An operator's touchscreen stands on top of a rental robot, in a housing that is exchanged as a unit. The housing stands on a flat top that rises 9 degrees to the rear, on a VESA 75 pattern for M4. From that pattern's centre, the middle of the glass is 18 mm ahead and 35 mm up, and the glass is tilted 15 degrees toward the user. Two more M4 screws, 18 mm either side of the middle and 42.5 mm ahead, and a cable with its plug (20 mm, 27 mm ahead) pass through the foot. The screen weighs 0.78 kg: glass 271 × 214 mm, 4 mm thick together with the pressed gasket under its rim, and a body 256 × 196 × 9 mm behind it. It has M3 threads at ±120, 88 mm forward of its middle, in its back, and at ±110 in its rear edge, 9.5 mm below the glass's face. Users press hard and wipe it with disinfectant. 200 a year.

This is a thin, hollow box with two tilted planes and screw seats that face different ways. A mould for it would need slides, so at 200 a year I print it in tough resin and paint it.

The rim is 272 × 215 mm and lies under the glass, 0.5 mm larger all round, so the glass doesn't overhang. A 3 mm ledge inside the rim takes the gasket and keeps wiping liquid out. The opening within it clears the screen's body by 1 mm a side. Only the two rear bosses reach 1 mm further in and touch the body, so that their screws pull it against them.

Below the rim the tray tapers to a pedestal of 130 × 104 mm, cut to the 9 degree top. That foot is just long enough to hold the VESA holes and the two forward screws. All six are reached from above once the screen is out.

The screen's M3 screws go in from outside. Their heads are sunk in 10 mm bosses that leave 4 mm under each head, so users don't catch on them. The two rear seats slope 15 degrees down toward the screen, though, so open holes would hold disinfectant over the heads, and it could creep in along the screws. I therefore close each with a silicone plug, 7 mm thick and 3 mm long, pressed flush into its 6.4 mm hole. The squeeze lengthens the plug to 3.6 mm; the hole is 5.5 mm deep and the head 1.65 mm high, which leaves 3.85 mm. The plugs are hooked out before the screen is unscrewed. The walls are 3 mm thick at the sides and in the foot.

The part in CadQuery (millimetres):

```python
"""Screen tray.

The origin is the middle of the glass's face; z points out of the glass and y to the rear.
SCREEN_AT and the places of the flat top's holes count from the floor under the robot's middle;
the tray stands TOP_PANEL above the plane at CROWN_Z.
"""

import cadquery as cq


def pair(x, y):
    return [(x, y), (-x, y)]


def quad(x, y):
    return [(i * x, j * y) for j in (-1, 1) for i in (1, -1)]


WALL = 3
CLEAR = {3: 3.4, 4: 4.5, 5: 5.5, 6: 6.6}
CROWN_Z = 894
CROWN_SLOPE = 0.16
TOP_PANEL = 2
SCREEN, SCREEN_AT, SCREEN_TILT, SCREEN_R, GLASS, TRAY_RIM = (272, 215), (0, -80, 921), 15, 16, 4, 13
VESA, VESA_Y = 75, -62  # VESA 75, M4
COVER_SCREW = (18, -104)
SCREEN_CABLE_Y = -89
SCREEN_CABLE_HOLE = 20
LCD = (256, 196, 9)
LCD_FRONT_SCREW, LCD_REAR_SCREW, LCD_GRIP = (120, -88), (110, -9.5), 4  # x, y from below; x, z from behind


def slanted(z, slope, y=0):
    """The plane that rises toward the rear by slope and is z high over the middle; its origin lies at y."""
    return cq.Plane((0, y, z + slope * y), (1, 0, 0), (0, -slope, 1))


def pos(x, y, z=0):
    return cq.Location((x, y, z))


def bores(body, places, d, depth):
    """Cut blind holes that run down the -z of each place."""
    for place in places:
        body = body.cut(
            cq.Workplane(cq.Plane(place)).workplane(offset=-depth).circle(d / 2).extrude(depth + 0.5)
        )
    return body


def at(x, y, z, way=(0, 0, 1)):
    """A place whose z points along way."""
    return cq.Plane((x, y, z), (1, 0, 0), way).location


def rounded(width, height, r):
    return cq.Sketch().rect(width, height).vertices().fillet(r)


SCREEN_PLANE = cq.Plane(cq.Location(SCREEN_AT, (1, 0, 0), SCREEN_TILT))
VESA_PLANE = slanted(CROWN_Z, CROWN_SLOPE, VESA_Y)
VESA_PLACES = [VESA_PLANE.location * pos(x, y) for x, y in quad(VESA / 2, VESA / 2)]
SCREEN_CABLE = slanted(CROWN_Z, CROWN_SLOPE, SCREEN_CABLE_Y).location
COVER_PLACES = [slanted(CROWN_Z, CROWN_SLOPE, y).location * pos(x, 0) for x, y in pair(*COVER_SCREW)]
LCD_TAPS = [at(x, y, -GLASS - LCD[2], (0, 0, -1)) for x, y in pair(*LCD_FRONT_SCREW)] + [
    at(x, LCD[1] / 2, z, (0, 1, 0)) for x, z in pair(*LCD_REAR_SCREW)
]

local = SCREEN_PLANE.location.inverse
foot = cq.Plane(local * VESA_PLANE.location * pos(0, 0, TOP_PANEL))
w, d = SCREEN


def form(inset):
    """The tray's solid form, with its faces moved in by inset."""
    sections = [
        rounded(w - 2 * (less + inset), d - 2 * (less + inset), SCREEN_R - inset + less / 3).moved(pos(0, 0, -depth))
        for depth, less in (
            (GLASS - inset, 0),
            (GLASS + TRAY_RIM - inset / 2, 0),
            (GLASS + TRAY_RIM + 7 - inset, 30),
        )
    ]
    pedestal = (
        cq.Workplane(foot)
        .workplane(offset=inset)
        .placeSketch(rounded(130 - 2 * inset, 104 - 2 * inset, 14 - inset))
        .extrude(24)
    )
    return cq.Workplane("XY").placeSketch(*sections).loft(ruled=True).union(pedestal)


tray = form(0).cut(form(WALL))

# the ledge under the gasket of the glass
under_glass = cq.Workplane("XY", origin=(0, 0, -GLASS))
ledge = (
    under_glass.placeSketch(rounded(w - 1, d - 1, SCREEN_R - 0.5))
    .extrude(-WALL, combine=False)
    .cut(
        cq.Workplane("XY", origin=(0, 0, -GLASS))
        .placeSketch(rounded(LCD[0] + 2, LCD[1] + 2, 3))
        .extrude(-WALL)
    )
)
tray = tray.union(ledge)

for tap in LCD_TAPS:  # bosses of the screen's sunk screws
    tray = tray.union(cq.Workplane(cq.Plane(tap)).circle(5).extrude(7))
# silicone plugs, 7 x 3, close the rear two
tray = bores(tray, [p * pos(0, 0, 12) for p in LCD_TAPS], 6.4, 12 - LCD_GRIP)
tray = bores(tray, [p * pos(0, 0, LCD_GRIP) for p in LCD_TAPS], CLEAR[3], LCD_GRIP + 0.5)
tray = bores(tray, [local * p * pos(0, 0, TOP_PANEL + WALL) for p in VESA_PLACES + COVER_PLACES], CLEAR[4], 4)
tray = bores(tray, [local * SCREEN_CABLE * pos(0, 0, TOP_PANEL + WALL)], SCREEN_CABLE_HOLE, 4)

result = tray
```
